A humanoid's upper body stands on this part, which turns with the waist. The waist drive's output face is z 0, with its axis at x 0, y 0: a 40 mm pilot 2 mm high, eight M5 threads 11 deep on a 58 mm circle, and cables rising through the centre. Round the 70 mm output face, the drive's fixed ring lies only 0.5 mm lower out to 84 mm across, and 2 mm lower from there to its 100 mm rim. Two upright side plates, 8 mm thick and 110 mm deep (y ±55), have their inner faces at x ±84 and their feet at z 10, with M4 threads at x ±88, y −44, 0 and 44. A shelf begins at z 30. About 37 kg rests on the part; the drive twists it with up to 150 N m, and loaded, outstretched arms tip it forward with 60 N m. Yearly need: 500, for dry indoor use.

The part is a flat bridge from a small round flange to two long feet, so a milled 6061 plate does it in two set-ups. It is 10 mm thick under the side plates. Between them it rises 1 mm more, and the edges of this step set the sides at x ±84, so the screws needn't locate them.

The underside is flat and clears the drive's fixed ring by 0.5 mm, and its outer rim by 2 mm. A recess takes the 40 mm pilot, and a 35 mm hole leaves the cables room to twist. At 150 N m each of the eight M5 screws holds 150 / (8 × 0.029) = 650 N by friction.

A window on each side, 26 × 72 mm, saves weight. It leaves two strips 19 mm wide. Tipping puts 30 N m on each side, or 330 N on each strip; over the 42 mm from the window's inner end to the side plate's middle, that bends it at about 36 MPa.

The part in CadQuery (millimetres):

```python
"""Torso base."""

import cadquery as cq

BOTH = (1, -1)
LEAD = 0.5  # lead-in chamfer
CLEAR = {2: 2.4, 2.5: 2.9, 3: 3.4, 4: 4.5, 5: 5.5, 6: 6.6}
CASE_B = dict(out_circle=58, out_bolt=5, out_bolts=8, pilot=40)
PILOT = 2
SIDE_IN, SIDE_OUT, SIDE_HALF, BASE_TOP = 84, 92, 55, 10
SIDE_MID = (SIDE_IN + SIDE_OUT) / 2
BASE_BOLTS = (-44, 0, 44)
REGISTER = 1


def output_seat(c, height):
    """The pilot recess and the cable way that meet a drive's output."""
    recess, way = c["pilot"] / 2, (c["pilot"] - 5) / 2
    return (
        cq.Workplane("XZ")
        .polyline([
            (0, 0),
            (recess + LEAD, 0),
            (recess, LEAD),
            (recess, PILOT + LEAD),
            (way, PILOT + LEAD),
            (way, height),
            (0, height),
        ])
        .close()
        .revolve(360, (0, 0, 0), (0, 1, 0))
    )


base = (
    cq.Workplane("XY")
    .box(2 * SIDE_OUT, 2 * SIDE_HALF, BASE_TOP, centered=(True, True, False))
    .edges("|Z")
    .fillet(3)
)
register = (
    cq.Workplane("XY", origin=(0, 0, BASE_TOP))
    .box(2 * SIDE_IN, 2 * SIDE_HALF, REGISTER, centered=(True, True, False))
)
windows = (
    cq.Workplane("XY")
    .pushPoints([(s * (46 + 72) / 2, 0) for s in BOTH])
    .box(72 - 46, 2 * 36, 4 * BASE_TOP)
    .edges("|Z")
    .fillet(10)
)

result = (
    base.union(register)
    .cut(windows)
    .cut(output_seat(CASE_B, BASE_TOP + REGISTER))
    .faces(">Z")
    .workplane(origin=(0, 0, 0))
    .pushPoints([(s * SIDE_MID, y) for s in BOTH for y in BASE_BOLTS])
    .hole(CLEAR[4])
    .faces(">Z")
    .workplane(origin=(0, 0, 0))
    .polarArray(CASE_B["out_circle"] / 2, 180 / CASE_B["out_bolts"], 360, CASE_B["out_bolts"])
    .hole(CLEAR[CASE_B["out_bolt"]])
)
```
